We need the case round a servo motor's holding brake, which also walls the brake off from the position sensor behind it. Measure rearward from the motor bracket's rear face.

The bracket has a 100 mm bore, 6 mm deep, and M4 threads at ±49.8 across, ±20.8 up. The brake is 92 mm across and ends at 21.3 mm. A 15 mm shaft runs through; a lip seal 15 × 26 × 7 must keep brake dust from the sensor, whose rotating hub starts at 32 mm. The sensor's base sits at 27.5 mm, centres on a 36 mm boss through its 3 mm floor, and takes two M3 screws 35 mm either side of the axis. The end cover closes on the same plane with M4 screws at ±30.5, 46.5 up, and ±25, 48.5 down. Its flat gasket needs a land all round its opening, which is 84 mm across with a bay 36 mm wide that reaches 58 mm above the axis. The outside must be watertight to IP67. Volume: 4,000 a year.

The case is a cup with a wall at its closed end, which suits die casting in A380; the joints, the seal's bore and the holes are then machined.

A 5 mm spigot with a 1.5 mm O-ring centres it on the bracket. The inside is left as cast: it tapers from 95 mm, and still clears the 92 mm brake by 0.6 mm a side at its deep end. The 5 mm partition starts at 22.5 mm, 1.2 mm behind the brake.

A 36 mm boss, 4 mm high, centres the sensor's base and gives the seal its depth. The seal is pressed to the floor of a 7.5 mm deep bore, so it ends 0.5 mm below the rim and 1 mm short of the rotating hub.

The heads of the four housing screws are sunk from behind, where the end cover later hides and seals them. Pockets in both joint faces keep the walls even.

CAD program (CadQuery, mm):

```python
"""Brake housing. z = 0 is the bracket's rear face; z points forward, so that rearward is negative, and y is up."""

import math
import cadquery as cq

SQUARE = 130
HALF = SQUARE / 2
HOUSING_L = 27.5
STOCK, RIM_WALL = 0.6, 2.2
CORE_DRAFT = 3
CLEAR = {3: 3.4, 4: 4.5, 6: 6.6}
COUNTERBORE = {3: 6, 4: 7.5, 6: 11}
SLIP = 0.04
LEAD = 0.5  # lead-in chamfer
DUCT_W = 43
HOUSING_PILOT_D = 100
HOUSING_SCREWS = [(sx * 49.8, sy * 20.8) for sx in (1, -1) for sy in (1, -1)]
HOUSING_R, SIDE_WING, TOP_WING, FOOT_WING = 55.3, (111.6, 53.6), (76.6, 53), (60, 53.5)
HOUSING_BORE_D, PARTITION_T, HOUSING_SEAT, HOUSING_SPIGOT_L = 95, 5, -13, 5
DUST_SEAL, SEAL_BOSS_D, SEAL_BOSS_H = (15, 26, 7), 36, 4
DUST_SEAL_SINK = 0.5  # pressed to the floor of a bore to DIN 3760, the seal stays clear of the encoder's hub
COVER_SCREWS = [(side * u, v) for u, v in ((30.5, 46.5), (25, -48.5)) for side in (1, -1)]
BASE_SCREW_R = 35


def polar(r, angle):
    return r * math.cos(math.radians(angle)), r * math.sin(math.radians(angle))


def level(z):
    return cq.Workplane("XY", origin=(0, 0, z))


def turned(profile):
    return cq.Workplane("XZ").polyline(profile).close().revolve(360, (0, 0), (0, 1))


def hole(points, d, depth):
    """Drills that enter from the housing's rear face."""
    return level(-HOUSING_L).pushPoints(points).circle(d / 2).extrude(depth)


def core_draft(depth):
    return min(CORE_DRAFT, round(9.8 / math.sqrt(abs(depth)), 1))


def rounded(width, height, r, y=0):
    return cq.Sketch().push([(0, y)]).rect(width, height).reset().vertices().fillet(r)


def spigot(d, root, way, length):
    """From the tip of a spigot to its root, with a lead-in."""
    r, tip = (d - SLIP) / 2, root + way * length
    return [(r - LEAD, tip), (r, tip - way * LEAD), (r, root)]


def ring_groove(d, root, way, cord, from_root):
    """Floor radius and both walls of a groove that squeezes its O-ring by a sixth to a quarter."""
    middle = root + way * from_root
    return d / 2 - cord / 2 - 0.5, middle - 0.65 * cord, middle + 0.65 * cord


BASE_SCREWS = [(BASE_SCREW_R, 0), (-BASE_SCREW_R, 0)]
HOUSING_CORD, HOUSING_GROOVE_AT, COVER_THREAD = 1.5, 2.2, 7
HOUSING_SPIGOT = spigot(HOUSING_PILOT_D, 0, 1, HOUSING_SPIGOT_L)
HOUSING_GROOVE = ring_groove(HOUSING_PILOT_D, 0, 1, HOUSING_CORD, HOUSING_GROOVE_AT)
BOSS_END = -HOUSING_L - SEAL_BOSS_H
SEAL_FLOOR = BOSS_END + DUST_SEAL_SINK + DUST_SEAL[2]
HOUSING_BOSS = [(SEAL_BOSS_D / 2 - LEAD, BOSS_END), ((SEAL_BOSS_D - SLIP) / 2, BOSS_END + LEAD), ((SEAL_BOSS_D - SLIP) / 2, -HOUSING_L)]
HOUSING_SEAL_BORE = [(DUST_SEAL[1] / 2 + LEAD, BOSS_END), (DUST_SEAL[1] / 2, BOSS_END + 2 * LEAD), (DUST_SEAL[1] / 2, SEAL_FLOOR), (10, SEAL_FLOOR), (10, PARTITION_T - HOUSING_L)]

end = -HOUSING_L - STOCK

# Drafted outer walls, faced at the front and rear
body = level(STOCK).circle(HOUSING_R).extrude(end - STOCK, taper=1)
for wing in (
    rounded(*SIDE_WING, 2),
    rounded(*TOP_WING, 2.5, TOP_WING[1] / 2),
    rounded(*FOOT_WING, 5, -FOOT_WING[1] / 2),
    rounded(DUCT_W, 30, 1.5, HALF + 0.3 - 15),
):
    body = body.union(level(STOCK).placeSketch(wing).extrude(end - STOCK, taper=1))
body = body.intersect(level(-HOUSING_L).rect(200, 200).extrude(HOUSING_L))

# Spigot with its O-ring groove, and seal boss
floor, z0, z1 = HOUSING_GROOVE
r = HOUSING_SPIGOT[-1][0]
body = body.union(turned([(0, HOUSING_SPIGOT_L), *HOUSING_SPIGOT[:2], (r, z1), (floor, z1), (floor, z0), (r, z0), (r, 0), (0, 0)]))
body = body.union(turned([(0, BOSS_END), *HOUSING_BOSS, (0, -HOUSING_L)]))

# Main bore and seal bore
body = body.cut(turned([
    (0, HOUSING_SPIGOT_L + STOCK),
    (HOUSING_BORE_D / 2, HOUSING_SPIGOT_L + STOCK),
    (HOUSING_BORE_D / 2 - 0.9, PARTITION_T - HOUSING_L),
    *reversed(HOUSING_SEAL_BORE),
    (0, BOSS_END),
]))

# Pockets that keep a casting's walls even: from behind
depth = HOUSING_L - 6.5
duct_pocket = level(end).placeSketch(rounded(DUCT_W - 8, 11, 2.5, HALF - 9)).extrude(depth, taper=core_draft(depth))
side_pockets = (
    level(end)
    .rarray(SIDE_WING[0] - 9.6, 1, 2, 1)
    .slot2D(29.5, 4.2, 90)
    .extrude(depth, taper=core_draft(depth))
)
body = body.cut(duct_pocket).cut(side_pockets)

# and from ahead
depth = COVER_THREAD - HOUSING_L - STOCK
width = (TOP_WING[0] - DUCT_W) / 2 + 1.5 - RIM_WALL
corner = (
    cq.Sketch()
    .push([(DUCT_W / 2 - 1.5 + width / 2, TOP_WING[1] - RIM_WALL - 10)])
    .rect(width, 20)
    .reset()
    .circle(HOUSING_PILOT_D / 2 + 1.5, mode="s")
    .reset()
    .vertices()
    .fillet(1.4)
)
corner_pocket = level(STOCK).placeSketch(corner).extrude(depth, taper=core_draft(depth))
dx, dy = polar(-1.4, 10)
foot_pocket = (
    level(STOCK)
    .center(COVER_SCREWS[2][0] + dx, COVER_SCREWS[2][1] + dy)
    .slot2D(2.8 + 5.2, 5.2, 10)
    .extrude(depth, taper=core_draft(depth))
)
for pocket in (corner_pocket, foot_pocket):
    body = body.cut(pocket).cut(pocket.mirror("YZ"))

# Screw holes
result = (
    body
    .cut(hole(HOUSING_SCREWS, COUNTERBORE[4], HOUSING_L + HOUSING_SEAT))
    .cut(hole(HOUSING_SCREWS, CLEAR[4], HOUSING_L))
    .cut(hole(COVER_SCREWS, 4, COVER_THREAD + 1.5))
    .cut(hole(BASE_SCREWS, 3, PARTITION_T))
)
```
